Design the housing that holds a servo motor's brake and carries its encoder, 6,000 a year, in coolant spray. From the middle of its front joint, with z forward, it enters a 164 mm bore; M8 × 80 screws at (47, 78) and every 90° from there run to threads that begin at z = 29.5 and want 17 mm; two screw heads 10 mm high stand on the joint at (−47, 78) and (47, −78); the brake, 154 mm across, has a 152 mm yoke with its back at z = −39 and M8 threads on a 138 mm circle at 60°, 180° and 300°, for screws with sealing washers under their heads; a 35 × 7 mm shaft seal has its front at z = −31; the encoder, 83 mm square with cut corners, meets it at z = −51 with a 68 mm spigot and M4 screws on a 45 mm radius at 51° and every 90°; and a 21 mm square receptacle with holes 15 mm apart sits on the x side at z = −27. The brake's 63 N m passes through, the motor's M12 mounting bolts go in past the corners, on a 200 mm circle at 45° and every 90°, and nothing but the receptacle may leave a 176 mm square.

The brake torque enters at the yoke's three screws and leaves through the front joint, so the housing is a stiff cup in A380, die-cast and turned on both sides.

Its back wall is 5 mm thick at the yoke's seat and 4 mm at the floor of the encoder's bore. Four short lands, bored to 152.1 mm, centre the yoke, which takes less machining than a full ring. The shaft seal has its own boss inside.

The long screws sit in corner notches with seats 31.5 mm behind the joint. With a 2 mm spring washer that gives the 17 mm of thread. Two more notches, 12.5 mm deep, clear the heads on the joint. Their flanks lean 3°, because the die's halves shut along them.

The encoder stands on an eight-sided pad 7 mm high, with an O-ring bore for its spigot. The receptacle's face is milled at x = 86.5 mm, then drilled and tapped. Cored reliefs in the lobes keep the walls even.

The model, in build123d:

```python
"""Brake housing."""

import math
from functools import cache
from build123d import *

STOCK = 0.5  # on cast faces that are machined
OUTER_DRAFT = 1
INNER_DRAFT = 2
RELIEF_WALL, RELIEF_R = 3, 0.8  # cored reliefs keep the castings' walls even
LEAD = 0.5
SEAL_LEAD, SEAL_LEAD_ANGLE = 1.5, 20  # lead-in of the bore that takes the encoder's O-ring
DRILL_POINT = 140
PITCH = {2.5: 0.45, 3: 0.5, 4: 0.7, 6: 1, 8: 1.25}  # ISO 261 coarse
TAP_DRILL = {2.5: 2.05, 3: 2.5, 4: 3.3, 6: 5, 8: 6.8}
CLEAR = {2.5: 2.7, 3: 3.4, 4: 4.5, 6: 6.6, 8: 9}
SPIGOT_H, SPIGOT_WALL, SPIGOT_PLAY, MOULDED_PLAY, REGISTER_DEPTH = 6.5, 2.5, 0.06, 0.6, 7.5
GROOVE_AT = 2
GROOVE_W = 2.1
GROOVE_DEPTH = 1.15
MAIN_REGISTER = 164
BASE_REGISTER = 68
CAP_REGISTER = 73
HOUSING_L = 44
PAD_H = 7
FLANGE = 176
HALF, LAND, HOLLOW_R, EDGE_R = 86.5, 57.5, 14, 2  # half the section, half a flat, corner hollows, edges
TIE = (47, 78)  # an M8 housing screw, along and across a flat; the four stand in a pinwheel
WHOLE_LOBE, LOBE_SIDE, LOBE_TIP, LOBE_CORNER = (23, 66.5, 54.5, 83.5), (23, 66.5, 39, 83.5), (23, 66.5, 35, 83.5), (40.5, 70.3, 54.5, 83.5)
SCREW_CORE_D, SCREW_TAIL, SCREW_TAIL_W = 9.2, (52.5, 69), 4  # a keyhole round each M8 screw leaves it a tube to clamp
LOBE_NECK = (32, 76, 43, 81)  # a slit beside each screw ties two slender cores together
LOBE_FLOOR, SCREW_FLOOR = 4.5, 6
ROOM_R = MAIN_REGISTER / 2 - SPIGOT_WALL
HOUSING_STEP, HOUSING_DRAFT, BACK_EDGE_R = 0.3, 0.75, 1.2
NOTCH_R, NOTCH_DEPTH = 8.5, 12.5  # corner notches for the heads of the M8 screws
SHUT_OFF_DRAFT, NOTCH_MOUTH_R = 3, 10.1  # the die's halves shut along the flanks of the bracket screws' notches, which lean for it
BACK_WALL, YOKE_PILOT_H, YOKE_PILOT_W, YOKE_SEAT_R = 5, 4, 5, 61
DUST_SEAL, DUST_SEAL_AT, DUST_BOSS_R, DUST_STOP_D = (20, 35, 7), -31, 22, 29  # DIN 3760
BRAKE_PCD, BRAKE_SCREW_ANGLE = 138, 60
BRAKE_PAD_X, BRAKE_PAD_W, BRAKE_PAD_L, BRAKE_SOCKET_AT = 86.5, 23, 39, -27
YOKE_SEAT = BACK_WALL - HOUSING_L
FOOT = 83
FOOT_CHAMFER = 13.5
PAD_BLEND_R, PAD_RIB_D, PAD_RIB_AT = 1.5, 2.5, 4  # the pad's root; a rib on each short side, beside the screw
PAD_RELIEF = (38.2, 3.4, [(14, 62)])  # radius, width, arcs
BASE_SCREW_R = 45
BASE_SCREW_ANGLE = 51
BASE_THREAD = 8.2
YOKE_D = 152
YOKE_PLAY = 0.1
SMALL_HOLES = 15
SMALL_PORT = 12
SMALL_THREAD = 5.5


def polar(r, angle):
    return (r * math.cos(math.radians(angle)), r * math.sin(math.radians(angle)))


def circle_of(r, count, start):
    return [polar(r, start + k * 360 / count) for k in range(count)]


def corners_of(width, height, y=0):
    return [(i * width / 2, y + j * height / 2) for i, j in ((1, 1), (-1, 1), (-1, -1), (1, -1))]


def lean(height, draft):
    return abs(height) * math.tan(math.radians(draft))


def level(z):
    return Plane.XY.offset(z)


def far_side(x, z):
    """The plane of a pad on the receptacle side: its x is up, its y along the motor."""
    return Plane(origin=(x, 0, z), x_dir=(0, 1, 0), z_dir=(1, 0, 0))


TIES = [(TIE[0], TIE[1]), (-TIE[1], TIE[0]), (-TIE[0], -TIE[1]), (TIE[1], -TIE[0])]
BRACKET_TIES = [(-TIE[0], TIE[1]), (TIE[0], -TIE[1])]
TIE_LOBES, BRACKET_LOBES, FREE_LOBES = [(90 * k, False) for k in range(4)], [(0, True), (180, True)], [(90, True), (270, True)]
BRAKE_SCREWS = circle_of(BRAKE_PCD / 2, 3, BRAKE_SCREW_ANGLE)
BASE_SCREWS = circle_of(BASE_SCREW_R, 4, BASE_SCREW_ANGLE)


def half_section(points, corners=(), radius=1.5):
    """A section to revolve, from (r, z) points; those whose index is in corners are rounded."""
    with BuildSketch(Plane.XZ) as section:
        Polygon(*points, align=None)
        if corners:
            fillet([section.vertices().sort_by_distance((*points[k], 0))[0] for k in corners], radius)
    return section.sketch


def well_section(inner, outer, mouth, floor, draft=INNER_DRAFT):
    """A cored well between two radii, with draft and rounded floor corners."""
    slope = lean(floor - mouth, draft)
    return half_section([(inner, mouth), (inner + slope * (inner > 0), floor), (outer - slope, floor), (outer, mouth)], (1, 2) if inner else (2,))


def spigot_line(register, z, way):
    """A spigot's outline from its root to its tip, with the O-ring groove."""
    play = MOULDED_PLAY if register == CAP_REGISTER else SPIGOT_PLAY
    r, floor = (register - play) / 2, register / 2 - GROOVE_DEPTH
    line = [(r, 0), (r, GROOVE_AT), (floor, GROOVE_AT), (floor, GROOVE_AT + GROOVE_W), (r, GROOVE_AT + GROOVE_W), (r, SPIGOT_H - LEAD), (r - LEAD, SPIGOT_H)]
    return [(x, z + way * h) for x, h in line]


def spigot_cut(register, z, way, inner=0):
    """What the lathe takes off a joint face, its spigot, and the spigot's end as far in as inner."""
    tip, clear = z + way * SPIGOT_H, z + way * (SPIGOT_H + 2 * STOCK)
    return half_section([(FLANGE, z), *spigot_line(register, z, way), (inner, tip), (inner, clear), (FLANGE, clear)])


def bore_line(d, mouth, floor, inner, lead=LEAD, angle=45):
    """A bore's outline from its lead-in down to its floor, which runs in to the diameter inner."""
    way = math.copysign(1, floor - mouth)
    return [(d / 2 + lean(lead, angle), mouth), (d / 2, mouth + way * lead), (d / 2, floor), (inner / 2, floor)]


def seal_bore_line(d, mouth, floor, inner=0):
    return bore_line(d, mouth, floor, inner, SEAL_LEAD, SEAL_LEAD_ANGLE)


def bore_cut(line):
    return half_section([(0, line[0][1]), *line] + [(0, line[-1][1])] * (line[-1][0] > 0))


def drill_depth(size, thread):
    return thread + 2 * PITCH[size]


@cache
def tapped_hole(size, thread):
    """A blind tapped hole with its mouth at the origin, going down."""
    core, depth = TAP_DRILL[size] / 2, drill_depth(size, thread)
    with BuildPart() as hole:
        revolve(half_section([(0, 0), (size / 2, 0), (size / 2, -thread), (core, -thread), (core, -depth), (0, -depth - lean(core, 90 - DRILL_POINT / 2))]), Axis.Z)
    return hole.part


def from_rear(z, places):
    return Locations(*[Location((x, y, z), (180, 0, 0)) for x, y in places])


def circles(z, places, d):
    with BuildSketch(level(z)) as sketch:
        with Locations(*places):
            Circle(d / 2)
    return sketch.sketch


def body_outline(z, inset=0):
    """The square with four hollowed corners, which leave room for the mounting bolts."""
    half, land = HALF - inset, LAND - inset
    with BuildSketch(level(z)) as outline:
        Rectangle(2 * half, 2 * land)
        Rectangle(2 * land, 2 * half)
        hollows, edges = outline.vertices().group_by(lambda v: round(math.hypot(v.X, v.Y)))
        fillet(hollows, HOLLOW_R)
        fillet(outline.vertices().filter_by(lambda v: v.to_tuple() in [e.to_tuple() for e in edges]), EDGE_R)
    return outline.sketch


def foot_outline(z):
    with BuildSketch(level(z)) as outline:
        Rectangle(FOOT, FOOT)
        chamfer(outline.vertices(), FOOT_CHAMFER)
        fillet(outline.vertices(), 1)
    return outline.sketch


def corner_notches(z, places, wall=0, corner=None):
    """Room for screw heads at the ends of the flats, open to the flat and to the hollow."""
    size = 4 * NOTCH_R
    with BuildSketch(level(z)) as notches:
        with Locations(*[(x + math.copysign(size / 2 - NOTCH_R, x), y + math.copysign(size / 2 - NOTCH_R, y)) for x, y in places]):
            RectangleRounded(size + 2 * wall, size + 2 * wall, corner or NOTCH_R + wall)
    return notches.sketch


def in_lobes(lobes, core):
    return [Rot(0, 0, turn) * (core.mirror(Plane.YZ) if mirrored else core) for turn, mirrored in lobes]


def lobe_reliefs(lobes, span, inner, mouth, floor):
    """The cores of reliefs in the lobes, outside the radius inner."""
    x0, y0, x1, y1 = span
    with BuildPart() as core:
        with BuildSketch(level(floor)) as relief:
            with Locations((x0, y0)):
                Rectangle(x1 - x0, y1 - y0, align=Align.MIN)
            Circle(inner, mode=Mode.SUBTRACT)
            fillet(relief.vertices(), RELIEF_R)
        extrude(amount=mouth - floor, taper=-OUTER_DRAFT)
    return in_lobes(lobes, core.part)


def screw_reliefs(lobes, mouth, floor):
    """The keyhole cores round the M8 screws."""
    with BuildPart() as core:
        with BuildSketch(level(floor)) as keyhole:
            SlotArc(Edge.make_line(TIE, SCREW_TAIL), SCREW_TAIL_W)
            with Locations(TIE):
                Circle(SCREW_CORE_D / 2)
            fillet(keyhole.vertices().sort_by_distance((*SCREW_TAIL, 0))[2:4], RELIEF_R)
        extrude(amount=mouth - floor, taper=-OUTER_DRAFT)
    return in_lobes(lobes, core.part)


def foot_reliefs(z, r, width, arcs):
    """Curved reliefs in the four corners of the eight-sided foot."""
    with BuildSketch(level(z)) as sketch:
        for start, size in arcs:
            with PolarLocations(0, 4):
                SlotArc(Edge.make_circle(r, start_angle=start, end_angle=start + size), width)
    return sketch.sketch


YOKE_PILOT = bore_line(YOKE_D + YOKE_PLAY, YOKE_SEAT + YOKE_PILOT_H, YOKE_SEAT, 2 * YOKE_SEAT_R - 2)
DUST_SEAL_BORE = [*bore_line(DUST_SEAL[1], DUST_SEAL_AT, DUST_SEAL_AT - DUST_SEAL[2], DUST_STOP_D), (DUST_STOP_D / 2, -HOUSING_L - PAD_H)]
PAD_REGISTER = seal_bore_line(BASE_REGISTER, -HOUSING_L - PAD_H, REGISTER_DEPTH - HOUSING_L - PAD_H)


def bracket_notches():
    """The notches over the bracket screws. Their flanks open toward the joint, where a wider corner keeps them clear of the spigot."""
    floor = -lean(NOTCH_DEPTH + STOCK, OUTER_DRAFT)
    mouth = floor + lean(NOTCH_DEPTH + STOCK, SHUT_OFF_DRAFT)
    with BuildPart() as notches:
        for place in BRACKET_TIES:
            loft([corner_notches(-NOTCH_DEPTH, [place], floor), corner_notches(STOCK, [place], mouth, NOTCH_MOUTH_R)], ruled=True)
    return notches.part


@cache
def brake_housing_casting():
    end, floor, seat, pad_end = SPIGOT_H + STOCK, YOKE_SEAT - STOCK, YOKE_SEAT + STOCK, -HOUSING_L - PAD_H - STOCK
    room = [(0, end), (ROOM_R, end), (ROOM_R - lean(end - seat, OUTER_DRAFT), seat), (YOKE_SEAT_R + 1, seat), (YOKE_SEAT_R - 1, floor), (DUST_BOSS_R + STOCK, floor), (DUST_BOSS_R, DUST_SEAL_AT), (0, DUST_SEAL_AT)]
    with BuildPart() as reliefs:
        for lobes, span, mouth in ((FREE_LOBES, WHOLE_LOBE, STOCK), (TIE_LOBES, LOBE_SIDE, STOCK), (BRACKET_LOBES, LOBE_TIP, STOCK),
                                   (TIE_LOBES + BRACKET_LOBES, LOBE_NECK, STOCK), (BRACKET_LOBES, LOBE_CORNER, -NOTCH_DEPTH)):
            add(lobe_reliefs(lobes, span, MAIN_REGISTER / 2 + 3 * STOCK, mouth, LOBE_FLOOR - HOUSING_L))
        extrude(corner_notches(NOTCH_DEPTH + SCREW_FLOOR - HOUSING_L, TIES, RELIEF_WALL + STOCK), -NOTCH_DEPTH - SCREW_FLOOR, taper=-INNER_DRAFT, mode=Mode.SUBTRACT)
    with BuildPart() as casting:
        extrude(body_outline(STOCK, HOUSING_STEP), -HOUSING_L - STOCK, taper=HOUSING_DRAFT)
        fillet(casting.faces().sort_by(Axis.Z)[0].edges(), BACK_EDGE_R)
        extrude(foot_outline(-HOUSING_L), -PAD_H - STOCK, taper=INNER_DRAFT)
        fillet(casting.faces().filter_by(Plane.XY).sort_by(Axis.Z)[1].inner_wires()[0].edges(), PAD_BLEND_R)
        with BuildSketch(level(-HOUSING_L)), PolarLocations((FOOT - FOOT_CHAMFER) / math.sqrt(2), 4, 45), Locations((0, PAD_RIB_AT)):
            Circle(PAD_RIB_D / 2)
        extrude(amount=-PAD_H - STOCK, taper=INNER_DRAFT)
        with BuildSketch(level(STOCK)):  # pad for the brake receptacle
            with Locations((BRAKE_PAD_X + 2 * STOCK, 0)):
                Rectangle(5, BRAKE_PAD_W, align=(Align.MAX, Align.CENTER))
        extrude(amount=-BRAKE_PAD_L - STOCK, taper=OUTER_DRAFT)
        extrude(corner_notches(NOTCH_DEPTH - HOUSING_L, TIES), -NOTCH_DEPTH - 1, taper=-INNER_DRAFT, mode=Mode.SUBTRACT)
        add(bracket_notches(), mode=Mode.SUBTRACT)
        extrude(circles(STOCK, [(0, 0)], MAIN_REGISTER + 2 * STOCK), SPIGOT_H, taper=INNER_DRAFT)
        revolve(half_section(room, (2, 5)), Axis.Z, mode=Mode.SUBTRACT)
        with BuildSketch(level(YOKE_SEAT)), PolarLocations(YOKE_D / 2 - STOCK, 4, 45):  # four lands centre the brake yoke
            Rectangle(YOKE_PILOT_W, YOKE_PILOT_W, align=(Align.MIN, Align.CENTER))
        extrude(amount=YOKE_PILOT_H, taper=INNER_DRAFT)
        revolve(well_section(0, DUST_SEAL[1] / 2 - STOCK, DUST_SEAL_AT, DUST_SEAL_AT - DUST_SEAL[2] + STOCK, 3), Axis.Z, mode=Mode.SUBTRACT)
        revolve(well_section(0, BASE_REGISTER / 2 - STOCK, pad_end, pad_end + REGISTER_DEPTH, 3), Axis.Z, mode=Mode.SUBTRACT)
        extrude(foot_reliefs(pad_end, *PAD_RELIEF), REGISTER_DEPTH, taper=3, mode=Mode.SUBTRACT)
        add(reliefs.part, mode=Mode.SUBTRACT)
        add(screw_reliefs(TIE_LOBES, STOCK, NOTCH_DEPTH + SCREW_FLOOR - HOUSING_L), mode=Mode.SUBTRACT)
    return casting.part


with BuildPart() as housing:
    add(brake_housing_casting())
    revolve(spigot_cut(MAIN_REGISTER, 0, 1), Axis.Z, mode=Mode.SUBTRACT)
    split(bisect_by=level(-HOUSING_L - PAD_H))
    revolve(half_section([*YOKE_PILOT, (YOKE_PILOT[-1][0], YOKE_PILOT[0][1])]), Axis.Z, mode=Mode.SUBTRACT)
    revolve(bore_cut(DUST_SEAL_BORE), Axis.Z, mode=Mode.SUBTRACT)
    revolve(bore_cut(PAD_REGISTER), Axis.Z, mode=Mode.SUBTRACT)
    with Locations(*TIES, *BRAKE_SCREWS):
        Hole(CLEAR[8] / 2)
    with from_rear(-HOUSING_L - PAD_H, BASE_SCREWS):
        add(tapped_hole(4, BASE_THREAD), mode=Mode.SUBTRACT)
    pad = far_side(BRAKE_PAD_X, BRAKE_SOCKET_AT)
    split(bisect_by=pad, keep=Keep.BOTTOM)
    with Locations(pad):
        Hole(SMALL_PORT / 2, SMALL_PORT)
        with Locations(*corners_of(SMALL_HOLES, SMALL_HOLES)):
            add(tapped_hole(2.5, SMALL_THREAD), mode=Mode.SUBTRACT)

result = housing.part
```
